Design a lathe chuck's body, 400 a year. Heights start at its rear joint face, angles at the key.

- Backplate: 127 mm, flat at the joint, with a 44 mm boss in the middle up to height 16.3; six M6 x 55 screws, 114 circle, from 30° every 60°, 11 deep in it. The body must shift 0.5 mm.
- Four radial M12 x 1.25 screws, from 45° every 90°, height 9.5, press on the boss.
- Six jaws, every 60° from 0°: 15.97 wide, waist 8.8, side grooves 6.02 high centred at 45, teeth down to 36. Each carries 5 kN, 25 mm above its teeth.
- Scroll ring: 103.4 outside, bore 56 between heights 27.55 and 38.25.
- Cover: 103.8 across, meets the body at 27.5; 48 circle, three M4 from 90° and three 4 mm pins from 30°, every 120°.
- Pinion at 0°, height 19: bearing block 23.95 wide, up to 30.95, out to radius 59.95; 13.5 key end to radius 62; outward thrust 0.6 kN.
- A 6 mm oiler feeds the scroll's bore from the front.

The body has to guide six tipping jaws and centre the scroll, yet open from behind for the drive. C45 bar is turned to 127 x 53.5 mm, then milled; its ways can be hardened and ground.

- Ribs 6 mm high stand 3.2 mm into each side of the 16 mm slots and take the tipping.
- The slots cut the front into six segments. The hub, 55.98 mm across, stays whole from height 27.5 to 34 and ties their inner ends together.
- The 104 mm cavity leaves an 11.5 mm wall, enough for 10.5 mm of M12 thread.
- The bearing pocket stops at radius 60. The 3.5 mm of wall left takes the pinion's thrust, with a 14.5 mm hole for the key end.
- Mounting holes are 7 mm, for the shift. Their 11 mm counterbores leave only 1 mm to the outside, which I accept to keep the diameter.
- The oil way runs on as a groove down the hub.

The part in build123d (millimetres):

```python
"""Body."""

from build123d import *

BODY_D, BODY_L, BORE_D, EDGE = 127, 53.5, 31.75, 0.5
JAWS = 6
SLOT_W, SLOT_Z = 16, 34
RIB_GAP, RIB_Z, RIB_H = 9.6, 42, 6
TIP_D = 34  # blunts the tips between the slots
CAVITY_D, CAVITY_Z = 104, 38.3
HUB_D, HUB_Z = 56, 27.5
LEAD_IN = 0.8  # on the hub and in the scroll's bore; the two chamfers form an oil channel
FIT = 0.02
PINION_Z = 19
KEY_HOLE_D = 14.5
POCKET_W, POCKET_R, FLAT_X = 24, 4.1, 60  # room for pinion and outer bearing; its end takes the pinion's thrust
POCKET_TOP = PINION_Z + POCKET_W / 2
MOUNT_CIRCLE = 114
MOUNT_ANGLES = range(30, 360, 60)
MOUNT_Z = 44
COVER_M = 4
COVER_CIRCLE = 48
COVER_ANGLES = range(90, 360, 120)
MOUNT_HOLE, MOUNT_CBORE = 7, 11  # wide enough for the body to shift 0.5
M4_CORE = 3.3
M4_THREAD_L = 10
M4_DRILL_L = 12.5
ADJUST_M, ADJUST_MOUTH, ADJUST_Z = 12, 14, 9.5
ADJUST_ANGLES = range(45, 360, 90)
DOWEL_D = 4
DOWEL_ANGLES = range(30, 360, 120)
DOWEL_REAM_L, DOWEL_DRILL, DOWEL_DRILL_L = 8.2, 3.8, 9.5  # blind in hub and cover, so that no dowel can walk out
OILER_D, OILER_L, OIL_WAY_D, OILER_AT = 6, 6, 3, (0, 29)  # the oil way runs on as a groove down the hub's unloaded side
UP = (Align.CENTER, Align.CENTER, Align.MIN)
DOWN = (Align.CENTER, Align.CENTER, Align.MAX)


def polar(r, angle):
    return Vector(r, 0).rotate(Axis.Z, angle)


def on_circle(d, angles):
    return Locations(*[Rot(0, 0, a) * Pos(d / 2, 0) for a in angles])


def radial(angle, r, z):
    """The plane that looks outward at this angle, radius and height."""
    return Plane(polar(r, angle) + (0, 0, z), x_dir=(0, 0, 1), z_dir=polar(1, angle))


def tapped_m4():
    """A blind M4 hole, down from z = 0."""
    with BuildPart() as hole:
        Cylinder(COVER_M / 2, M4_THREAD_L, align=DOWN)
        Cylinder(M4_CORE / 2, M4_DRILL_L, align=DOWN)
    return hole.part


hole = tapped_m4()
with BuildPart() as body:
    Cylinder(BODY_D / 2, BODY_L, align=UP)
    Cylinder(CAVITY_D / 2, CAVITY_Z, align=UP, mode=Mode.SUBTRACT)
    rims = body.edges().group_by(Axis.Z)
    chamfer(rims[0] + rims[-1], EDGE)
    with Locations((0, 0, HUB_Z)):
        Cylinder((HUB_D - FIT) / 2, CAVITY_Z - HUB_Z, align=UP)
    chamfer(body.edges(Select.LAST).sort_by(Axis.Z)[0], LEAD_IN)
    Hole(BORE_D / 2)
    # Jaw ways: below, between and above the ribs
    for low, high, width, tips in ((SLOT_Z, RIB_Z, SLOT_W, TIP_D), (RIB_Z, RIB_Z + RIB_H, RIB_GAP, BORE_D),
                                   (RIB_Z + RIB_H, BODY_L, SLOT_W, TIP_D)):
        with BuildSketch(Plane.XY.offset(low)):
            Circle(tips / 2)
            with PolarLocations(BODY_D / 2, JAWS):
                Rectangle(BODY_D, width)
        extrude(amount=high - low, mode=Mode.SUBTRACT)
    # Pocket of the outer bearing, and the hole for the key
    with BuildSketch():
        with Locations((FLAT_X - POCKET_W / 2, 0)):
            RectangleRounded(POCKET_W, POCKET_W, POCKET_R)
    extrude(amount=POCKET_TOP, mode=Mode.SUBTRACT)
    wall = (BODY_D - CAVITY_D) / 2 + 1
    with Locations(radial(0, BODY_D / 2, PINION_Z)):
        Hole(KEY_HOLE_D / 2, wall)
    with Locations(*[radial(a, BODY_D / 2, ADJUST_Z) for a in ADJUST_ANGLES]):
        CounterSinkHole(ADJUST_M / 2, ADJUST_MOUTH / 2, wall, 90)
    with Locations((0, 0, BODY_L)):
        with on_circle(MOUNT_CIRCLE, MOUNT_ANGLES):
            CounterBoreHole(MOUNT_HOLE / 2, MOUNT_CBORE / 2, BODY_L - MOUNT_Z)
        with Locations(OILER_AT):
            CounterBoreHole(OIL_WAY_D / 2, OILER_D / 2, OILER_L + 1, BODY_L - HUB_Z)
    with Locations((0, 0, HUB_Z)):
        with on_circle(COVER_CIRCLE, COVER_ANGLES):
            add(hole, rotation=(180, 0, 0), mode=Mode.SUBTRACT)
        with on_circle(COVER_CIRCLE, DOWEL_ANGLES):
            Cylinder(DOWEL_D / 2, DOWEL_REAM_L, align=UP, mode=Mode.SUBTRACT)
            Cylinder(DOWEL_DRILL / 2, DOWEL_DRILL_L, align=UP, mode=Mode.SUBTRACT)

result = body.part
```
